This is the front of a tilting camera pod for sewers. It holds the glass and must keep lamp light out of the lens.

Origin: lens axis on the pod's front face, x along the tilt axis.
- Pod: M2.5 threads at (±17, ±17.5); an O-ring groove from 36 to 40.2 mm across.
- Lens barrel: 12.4 mm across, rising 1.2 mm.
- Six LEDs on a 12.5 mm radius, at 30° and every 60° on.
- Two screw heads, 3.8 mm across, on a 14.5 mm radius at 60° and 240°, rising 0.6 mm.
- Glass: bought discs, 2 mm thick, in any diameter.

Fixed cheeks stand at x = ±22. The tilt axis is 21 mm behind the face; stay within 34 mm of it. Pressure is 1 bar from outside or 0.3 bar from inside. One per crawler, 200 a year.

Seven glass seats in one small plate want one accurate set-up, so it is milled from 6061: front and seats first, then the back.

One large window would carry lamp light across to the lens. Each LED therefore has its own 5.6 mm hole under a 7 mm disc, and the lens a 13 mm hole under a 15 mm disc, with 3.2 mm of metal between the holes. The barrel ends 0.3 mm under its glass.

Thickness is 3.5 mm: 2 mm for flush glass and 1.5 mm behind it. Outside water presses each disc onto its ledge; the inside gas puts only 4 N on the lens window's adhesive.

The outline, 42 × 44 mm, clears the cheeks by 1 mm and covers the O-ring. With its front edge chamfered it sweeps a 32.6 mm radius. Four sunk M2.5 screws hold it, and two pockets 1.3 mm deep clear the screw heads behind.

The model, in CadQuery:

```python
"""Bezel. Its webs keep the lamps' light out of the lens's window."""

import math
import cadquery as cq

SIDES = (-1, 1)  # left, right
CLEAR = {2: 2.4, 2.5: 2.9, 3: 3.4, 4: 4.5, 5: 5.5, 6: 6.6}  # ISO 273 clearance holes
SUNK_HEAD = 2.24  # ISO 10642 head diameter, in thread diameters
LEAD = 0.5  # chamfer round the front edge
POD_H = 43
BEZEL_T = 3.5
WINDOW_D = 15
WINDOW_T = 2
LENS_HOLE = 13
LAMP_R, LAMPS, LAMP_WINDOW_D, LAMP_HOLE = 12.5, 6, 7, 5.6  # each LED has a window of its own
BEZEL_SCREWS = [(a * 17, b * 17.5) for a in SIDES for b in SIDES]
LAMP_SCREW_R = 14.5


def ring_of(radius, count, start=0):
    return [(radius * math.cos(a), radius * math.sin(a)) for a in (math.radians(start + 360 * k / count) for k in range(count))]


LAMP_PLACES, LAMP_SCREWS = ring_of(LAMP_R, LAMPS, 30), ring_of(LAMP_SCREW_R, 2, 60)

bezel = (
    cq.Workplane("XY")
    .box(POD_H - 1, 44, BEZEL_T, centered=(True, True, False))
    .edges("|Z")
    .fillet(5)
    .faces(">Z")
    .edges()
    .chamfer(LEAD)
)
bezel = (
    bezel.faces(">Z")
    .workplane(origin=(0, 0, 0))
    .cboreHole(LENS_HOLE, WINDOW_D + 0.1, WINDOW_T)
    .edges(cq.selectors.NearestToPointSelector((0, 0, BEZEL_T)))
    .chamfer(0.3)
)
bezel = (
    bezel.faces(">Z")
    .workplane(origin=(0, 0, 0))
    .pushPoints(LAMP_PLACES)
    .cboreHole(LAMP_HOLE, LAMP_WINDOW_D + 0.1, WINDOW_T)
)
# room for the lamp board's screw heads
bezel = bezel.cut(cq.Workplane("XY").pushPoints(LAMP_SCREWS).circle(4.5 / 2).extrude(1.3))
bezel = (
    bezel.faces(">Z")
    .workplane(origin=(0, 0, 0))
    .pushPoints(BEZEL_SCREWS)
    .cskHole(CLEAR[2.5], SUNK_HEAD * 2.5, 90)
)

result = bezel
```
